This part forms the front wall, roof and rear wall of a drive cabinet on a tracked field machine. Heights are from the cabinet floor; sideways positions are from the track's middle, outboard positive.
- Two flat side plates, 362 mm long and 250 high, stand 178 mm apart and close its sides.
- Front wall: a 19.2 mm hole at −47, height 206; a 42 × 24 mm opening at +51, height 202; a 66 × 18 mm slot at 0, height 45. This cabinet uses none of the three, and a rubber sheet glued inside closes them.
- Rear wall: an M32 cable gland at −58, height 120.
- Cooling air comes down inside the rear wall and must leave at its foot. A baffle 29 mm inside that wall, from floor to roof, keeps water out of the cabinet; its air window begins at height 192.
- Two M8 adjusting screws pass the rear wall at ±40, height 35. Their lugs stand just behind it, 70 mm tall.
- Spray and hosing; 100 a year.

Three walls in a row suggest one strip folded twice. I cut it from 2 mm DC01 sheet by laser, with every opening in the flat, and fold it to a U 362 mm long, 250 high and 178 wide. The two roof corners are then bends without a seam, so water has no joint to find there. The long edges stay plain, and the side plates are welded to them. An inside bend radius of 2 mm gives an outer corner of 4 mm for the side plates to follow.

The rear wall stops 70 mm above the floor over its whole width. That one opening lets the air out low down, passes both adjusting screws, and reaches the top of their lugs. Spray that enters there meets the baffle, and would have to climb 122 mm to its window.

The gland gets a 32.5 mm hole. Sheet of 2 mm is stiff enough over these short spans and welds without burning through.

The model, in CadQuery:

```python
"""Far cabinet shell. x runs to the rear, y (called v) outboard from the track's middle, and the cabinet floor is at z = 370."""

import cadquery as cq

PLATE = 4
SHEET = 2
DECK_Z = 370
SKIRT_V = 92  # outer face of each side plate, from the track's middle
INSIDE_V = SKIRT_V - PLATE
CAB_X, CAB_H, CAB_BEND = (76, 438), 250, 2
CAB_L = CAB_X[1] - CAB_X[0]
BACK_V = -SKIRT_V + SHEET  # inner face of the inboard side plate
POWER_V, POWER_Z, POWER_HOLE = -47, 576, 19.2
CHARGE_V = 51
CHARGE_Z = 572
CHARGE_CUT = (42, 24)
FEED_Z = 415
FEED_SLOT = (66, 18)
MOUTH_H = 70  # the rear wall stops so far above the cabinet floor
GLAND_V = -58
GLAND_Z = 490
GLAND_D = 32


def make_far_cabinet_shell():
    """Front wall, top and rear wall."""
    width = INSIDE_V - BACK_V
    inside = (
        cq.Workplane("XY", origin=(CAB_X[0] + SHEET, BACK_V, DECK_Z))
        .box(CAB_L - 2 * SHEET, width, CAB_H - SHEET, centered=False)
        .edges("|Y and >Z")
        .fillet(CAB_BEND)
    )
    shell = (
        cq.Workplane("XY", origin=(CAB_X[0], BACK_V, DECK_Z))
        .box(CAB_L, width, CAB_H, centered=False)
        .edges("|Y and >Z")
        .fillet(CAB_BEND + SHEET)
        .cut(inside)
    )

    front_holes = (
        cq.Workplane("YZ", origin=(CAB_X[0], 0, 0))
        .moveTo(POWER_V, POWER_Z)
        .circle(POWER_HOLE / 2)
        .moveTo(0, FEED_Z)
        .slot2D(*FEED_SLOT)
        .extrude(SHEET)
    )
    charge_cut = (
        cq.Workplane("YZ", origin=(CAB_X[0], CHARGE_V, CHARGE_Z))
        .rect(*CHARGE_CUT)
        .extrude(SHEET)
        .edges("|X")
        .fillet(2)
    )
    rear_holes = (
        cq.Workplane("YZ", origin=(CAB_X[1], 0, 0))
        .moveTo(0, DECK_Z)
        .rect(2 * SKIRT_V, 2 * MOUTH_H)
        .moveTo(GLAND_V, GLAND_Z)
        .circle((GLAND_D + 0.5) / 2)  # EN 62444 M32
        .extrude(-SHEET)
    )
    return shell.cut(front_holes).cut(charge_cut).cut(rear_holes)


result = make_far_cabinet_shell()
```
